- Upright that carries one corner of a vehicle's load deck.
- Stands on a steel sill 30 mm wide; the sill's top is z = 0.
- A steel deck beam, also 30 mm wide, rests on it with its underside at z = 216 mm.
- Deck load is 2,000 N. If it all stands at one corner, this post takes 2,400 N straight down.
- A plastic guide ring for a moving cable screws into one side with an M5 stud 8 mm long, in the middle of the face at z = 140 mm. It must be replaceable from outside.
- Sill and beam are mild steel and become one permanent frame with the post.
- Dry indoor use; 400 a year.

The post only has to fill the gap between sill and beam, so it is a sawn length of square tube, 216 mm long. A 30 mm section matches both neighbours and gives a weld all round. S235 welds to them without special care.

With 2 mm walls the section is about 217 mm², so 2,400 N gives 11 MPa. Strength doesn't set the wall; a wall of this thickness is simply easy to weld.

An M5 thread cut into 2 mm would have only two and a half turns. I drill one 7 mm hole instead, 140 mm from the lower end, for a flush M5 rivet nut. It goes in from outside, so the closed tube needs no access from within. Both ends are plain square cuts. At welding the longer part, below the hole, goes down, and the hole's face is turned the right way.

CAD program (CadQuery, mm):

```python
"""Deck post."""

import cadquery as cq

BODY_Z = 240
DECK_Z = 525
DECK_T = 3
TUBE, TUBE_WALL, TUBE_R = 30, 2, 3
RIVET_NUT_D = 7
CHASSIS_T = 6
CHASSIS_TOP = BODY_Z + CHASSIS_T
FRAME_TOP = DECK_Z - DECK_T
RING_Z = 416


def block(length, width, low, high, radius):
    return (
        cq.Workplane("XY", origin=(0, 0, low))
        .rect(length, width)
        .extrude(high - low)
        .edges("|Z")
        .fillet(radius)
    )


DECK_POST_L = FRAME_TOP - CHASSIS_TOP - 2 * TUBE
DECK_POST_NUTS = [RING_Z - CHASSIS_TOP - TUBE]

tube = block(TUBE, TUBE, 0, DECK_POST_L, TUBE_R).cut(
    block(TUBE - 2 * TUBE_WALL, TUBE - 2 * TUBE_WALL, 0, DECK_POST_L, TUBE_R - TUBE_WALL)
)
holes = (
    cq.Workplane("YZ", origin=(TUBE / 2 - TUBE_WALL - 1, 0, 0))
    .pushPoints([(0, z) for z in DECK_POST_NUTS])
    .circle(RIVET_NUT_D / 2)
    .extrude(TUBE_WALL + 2)
)

result = tube.cut(holes)
```
